The lower end of a 1600 °C tube furnace needs a cooled closure. An alumina tube, 29 mm outside and 25 mm inside, stands in it gas-tight; its heated zone starts 32 mm above its lower end, and its O-ring bears 300 °C. On the same axis an 18 mm specimen support passes through, and the furnace shuts with 115 N on a flat ring face from 31 to 48 mm diameter, also gas-tight.

A water jacket with a 56 mm bore and 78 mm outside stands on top, with M4 threads on a 34.5 mm radius at 30, 150 and 270°. Below hangs a 3 mm plastic cover with an 88 mm opening, and screw holes on a 49 mm radius at the same angles. Inside the cover there is room for 120 mm diameter. Cooling water arrives at 2 bar in 5 mm hose, and purge gas in 3 mm hose. Build rate: 60 a year.

Heat has to leave the tube's foot before it reaches the O-rings. Aluminium spreads it well enough for one straight water passage to cool the whole disc; stainless steel conducts about a tenth as much. The piece is turned from 6061 bar, then milled and drilled.

The 23 mm mouth clears the support by 2.5 mm and leaves a ledge for the tube. Above it a 29.2 mm seat lies close round the tube, to draw off heat, and holds the O-ring in a groove. A second groove in the underside seals on the ring face.

The disc is 108 mm wide and 14 mm thick. A boss 6 mm high centres the jacket and lengthens the tube's seat.

Two flats, 92 mm apart, give the hose elbows square faces. The 5 mm water passage crosses 23 mm from the axis, clear of both seals. The gas passage enters the mouth below the tube, so the gas sweeps up past the specimen.

The part in CadQuery (millimetres):

```python
"""Furnace base. The water crosses it first, and cools the mouth, the tube's foot, the seals and the flange that it shuts on. The purge gas enters at the mouth, under the tube."""

import cadquery as cq

COVER_WALL = 3
SEAL_W = 2.7
FURNACE_BASE_D = 108
FURNACE_BASE_T = 14
MOUTH_D, BASE_FLAT = 23, 46  # the mouth clears the support by 2.5 and a holder by 2
BASE_WATER_Y, BASE_WATER_Z, BASE_GAS_Z = -23, 6.2, 5  # each elbow's barb swings past its neighbour by 2.4 as it is screwed in
JACKET_BORE = 56
JACKET_BOLTS = 34.5
TUBE_D = 29
TUBE_Z = 8
TUBE_SEAT, TUBE_SEAL_Z, BASE_BOSS = TUBE_D + 0.2, 10.5, 6  # the close seat cools the tube's ground end to 220 deg C at the O-ring
GLAND_DEPTH, GLAND_W = 1.6, 2.65  # O-rings round a shaft: squeezed 20%
BASE_SEAL, BASE_SEAL_DEPTH = 36.3, 1.75  # bore and depth of the groove for the O-ring that shuts on the flange
PITCHES = {3: 0.5, 5: 0.8, 6: 1}
CLEARANCE = {4: 4.5}
JACKET_HEAD_D, JACKET_SEAT_Z = 7, 4.5
COVER_BOLTS, COVER_SCREW_L = 49, 10
PORT_DEPTH = 8

pilot, top = JACKET_BORE - 0.1, FURNACE_BASE_T + BASE_BOSS
mouth_r, seat_r, pilot_r, base_r = MOUTH_D / 2, TUBE_SEAT / 2, pilot / 2, FURNACE_BASE_D / 2

base = (
    cq.Workplane("XZ")
    .polyline([
        (mouth_r, 1), (mouth_r + 1, 0),
        (base_r, 0), (base_r, FURNACE_BASE_T),
        (pilot_r, FURNACE_BASE_T), (pilot_r, top - 0.5), (pilot_r - 0.5, top),
        (seat_r + 0.5, top), (seat_r, top - 0.5),
        (seat_r, TUBE_Z), (mouth_r, TUBE_Z),
    ])
    .close()
    .revolve(360, (0, 0), (0, 1))
    .intersect(cq.Workplane("XY").box(2 * BASE_FLAT, 2 * FURNACE_BASE_D, top, centered=(True, True, False)))
)

# A groove in the bore, for the O-ring round the tube
base = base.cut(
    cq.Workplane("XY", origin=(0, 0, TUBE_SEAL_Z - GLAND_W / 2))
    .circle(TUBE_D / 2 + GLAND_DEPTH)
    .extrude(GLAND_W)
)

# The groove for the O-ring that shuts on the flange
seal_r = (BASE_SEAL + 0.4) / 2
base = base.cut(
    cq.Workplane("XY")
    .circle(seal_r + SEAL_W - 0.2)
    .circle(seal_r - 0.2)
    .extrude(BASE_SEAL_DEPTH)
)

# Water: a channel from flat to flat, with a thread for an elbow at each end
base = base.cut(
    cq.Workplane("YZ", origin=(-BASE_FLAT, BASE_WATER_Y, BASE_WATER_Z))
    .circle((6 - PITCHES[6]) / 2)
    .extrude(2 * BASE_FLAT)
)
for x in (-BASE_FLAT, BASE_FLAT - PORT_DEPTH):
    base = base.cut(
        cq.Workplane("YZ", origin=(x, BASE_WATER_Y, BASE_WATER_Z)).circle(6 / 2).extrude(PORT_DEPTH)
    )

# Gas: a channel from one flat to the mouth
base = base.cut(
    cq.Workplane("YZ", origin=(0, 0, BASE_GAS_Z)).circle((5 - PITCHES[5]) / 2).extrude(BASE_FLAT)
).cut(
    cq.Workplane("YZ", origin=(BASE_FLAT - PORT_DEPTH, 0, BASE_GAS_Z)).circle(5 / 2).extrude(PORT_DEPTH)
)

# Jacket base screws: clearance holes, counterbored from below
base = base.cut(
    cq.Workplane("XY").polarArray(JACKET_BOLTS, 30, 360, 3).circle(CLEARANCE[4] / 2).extrude(top)
).cut(
    cq.Workplane("XY").polarArray(JACKET_BOLTS, 30, 360, 3).circle((JACKET_HEAD_D + 0.8) / 2).extrude(JACKET_SEAT_Z)
)

# Furnace cover screws: blind threads, each with its core hole three pitches deeper
thread_top = COVER_SCREW_L + 2 * PITCHES[3] - COVER_WALL
base = base.cut(
    cq.Workplane("XY").polarArray(COVER_BOLTS, 30, 360, 3).circle(3 / 2).extrude(thread_top)
).cut(
    cq.Workplane("XY")
    .polarArray(COVER_BOLTS, 30, 360, 3)
    .circle((3 - PITCHES[3]) / 2)
    .extrude(thread_top + 3 * PITCHES[3])
)

result = base
```
